Spills that run off the deck of a spin coater reach a groove between deck and housing. A seal has to form the floor of that groove and keep the liquid out of the electrics.

- Datum: x right and y back from the spindle axis.
- Deck and housing: level, painted steel flanges, held 5 mm apart by a rigid ring.
- Ring: x ±181.7, y −192.7 to 152.7, corner radius 2. The seal goes round its outside.
- Housing's outer walls: x ±190, y 161, rear corner radius 8. The groove is to be 3 mm deep there; in front its floor lies at y −198.
- Eight M4 screws, all through the ring, draw the flanges together.
- The welded flanges are not perfectly flat, and the seal must make up for it.
- Photoresist, PGMEA, isopropanol and ethanol; 15 to 35 °C.
- 150 are needed each year, and no tool may be bought for them.

Welded flanges are uneven, so the seal needs much travel at little force. Closed-cell EPDM sponge gives both, soaks up no liquid and suits these solvents.

- **Thickness:** 7 mm, squeezed to the ring's 5. That is 2 mm of travel, or 29%, to take up unevenness.
- **Force:** I take a soft grade of about 30 kPa at that squeeze. On 7,180 mm² it pushes with 7,180 × 0.030 = 215 N, or 27 N for each of the eight screws.
- **Outline:** 374 x 356 mm outside puts its edge 3 mm inside the side and rear walls. The corner radius of 5 is the housing's 8 less that depth, so the groove stays even round the rear corners.
- **Width:** 5 mm, which leaves 0.3 mm to the ring.
- **Making:** cut by laser in one piece from self-adhesive sheet. A strip would have an end joint where liquid could pass.

The part in OpenSCAD (millimetres):

```openscad
// Groove gasket. The floor of the groove round the machine; it keeps what runs off the deck out of the cabinet.

$fn = 96;

WIDTH = 380;
BACK_Y = 161;
CORNER_R = 8;
GROOVE_DEPTH = 3;
GROOVE_FRONT_Y = -198;
GROOVE_GASKET_W = 5;
GROOVE_GASKET_T = 7;
SPACER_R = 2;

// A rectangle with round corners.
module rounded(size, radius) {
    offset(r = radius)
        square([size[0] - 2 * radius, size[1] - 2 * radius], center = true);
}

// The outline of the groove's floor, or one so far inside it.
module groove_plan(inset, radius) {
    back = BACK_Y - GROOVE_DEPTH;
    translate([0, (back + GROOVE_FRONT_Y) / 2])
        rounded([WIDTH - 2 * (GROOVE_DEPTH + inset), back - GROOVE_FRONT_Y - 2 * inset], radius);
}

linear_extrude(GROOVE_GASKET_T)
    difference() {
        groove_plan(0, CORNER_R - GROOVE_DEPTH);
        groove_plan(GROOVE_GASKET_W, SPACER_R);
    }
```
